- Purpose: holds the top of a coil spring under a floating table. During assembly it must slide 2 mm in any direction to take up the spring's lean, and is then fixed from above.
- Datum: roof of a round pocket in the table's underside, 46 mm wide and 5 mm deep. The roof is 3 mm thick with a 9 mm hole in its middle.
- On top of the roof there is a free space 20 mm wide and 5.5 mm deep.
- Spring: 38 mm outside, 30.4 mm inside, up to 450 N, pushing up.
- Inside the spring, a fixed screw head reaches to 8.05 mm below the datum. The table can sink 0.65 mm towards it when it lands tilted.
- Dry, indoors. 800 a year.

The seat has to slide first and stay put afterwards, so it is a loose disc clamped by one screw. It is turned from aluminium 6061-T6 and anodised.

A 42 mm flange in the 46 mm pocket gives the 2 mm of slide each way, matched by an M5 screw in the 9 mm hole. The flange is only 1.5 mm thick: the spring presses it straight against the pocket's roof, so it hardly bends.

A 29.7 mm spigot enters the spring with 0.35 mm of play all round. Its 2 mm chamfer lets the fitter tap the seat over the coil.

Total height is 7 mm. The table's sinking leaves 7.4 mm above the fixed screw head, so 0.4 mm remains. The M5 thread runs through the full 7 mm, and an M5 x 12 screw, less its 2 mm washer and the 3 mm roof, ends flush with it.

The part in build123d (millimetres):

```python
"""Upper seat, drawn upside down: z = 0 is the flange's face against the pocket's roof, and z runs down into the spring."""

from build123d import *

SPIGOT_D = 29.7
UPPER_D = 42
UPPER_T = 1.5
UPPER_H = 7


def boss(d, z0, z1, mode=Mode.ADD):
    with Locations((0, 0, (z0 + z1) / 2)):
        Cylinder(d / 2, abs(z1 - z0), mode=mode)


def rims(builder, *wanted):
    """The round edges about the z axis with these (diameter, z)."""
    return [e for e in builder.edges().filter_by(GeomType.CIRCLE) for d, z in wanted if abs(2 * e.radius - d) < 0.1 and (e.arc_center - Vector(0, 0, z)).length < 0.01]


with BuildPart() as p:
    boss(UPPER_D, 0, UPPER_T)
    boss(SPIGOT_D, UPPER_T, UPPER_H)
    chamfer(rims(p, (SPIGOT_D, UPPER_H)), 2)
    Hole(5 / 2)

result = p.part
```
